Just ahead of an enrober's air nozzle, freshly coated sweets need something over them that keeps them from lifting off the belt.
- The part hangs from a 10 mm stainless rod that lies across the belt, 106 mm above the belt's surface. The rod spans the 336 mm between the side plates and can be drilled to suit.
- The belt is 320 mm wide, and the part is centred on it.
- The rod turns and is clamped by hand. The part has to swing through its lowest point without touching the belt, and it must also be settable over sweets 50 mm tall.
- Sweets weigh about 10 g each.
- Chocolate drips on it, and it is washed often, so it must have no pockets.
- Quantity: 40 a year.

With 10 g pieces, strength hardly matters; reach and cleaning decide the shape. I bend a U from 5 mm stainless 304 rod, which has no edges or pockets to hold chocolate.

Its crossbar lies 92 mm from the cross rod's axis. Hanging straight down it clears the belt by 106 − 92 − 2.5 = 11.5 mm, so it swings through freely. Leaned 23 degrees it stands about 19 mm above the belt, and at about 55 degrees it passes a 50 mm piece.

The legs are 280 mm apart between centres. That covers most of the 320 mm belt.

The corners are bent to a 10 mm radius at the rod's centre, twice its diameter, which is an easy cold bend.

The ends go into holes through the cross rod and stop 4 mm past its axis. This leaves a recess 1 mm deep on the far side for the weld. A second weld runs all round each leg where it enters the rod; without it the gap in the hole would be a pocket for chocolate.

CAD program (build123d, mm):

```python
"""Bow. The origin lies on the cross rod's axis, over the middle of the belt; z runs along the rod, and the legs hang toward -y."""

from build123d import *

BOW_L = 92
BOW_W = 280
BOW_D = 5
BOW_BEND = 10
BOW_SEAT = 4
WAYS = {"+x": (1, 0, 0), "-x": (-1, 0, 0), "+y": (0, 1, 0), "-y": (0, -1, 0), "+z": (0, 0, 1), "-z": (0, 0, -1)}


def facing(x, y, z, way="+z"):
    """A plane that looks along way; an upright one has its y upward."""
    return Plane((x, y, z), x_dir={"+x": (0, 1, 0), "-x": (0, -1, 0), "+y": (-1, 0, 0)}.get(way, (1, 0, 0)), z_dir=WAYS[way])


with BuildPart() as bow:
    with BuildLine(Plane.YZ):
        FilletPolyline((BOW_SEAT, -BOW_W / 2), (-BOW_L, -BOW_W / 2), (-BOW_L, BOW_W / 2), (BOW_SEAT, BOW_W / 2), radius=BOW_BEND)
    with BuildSketch(facing(0, BOW_SEAT, -BOW_W / 2, "-y")):
        Circle(BOW_D / 2)
    sweep()

result = bow.part
```
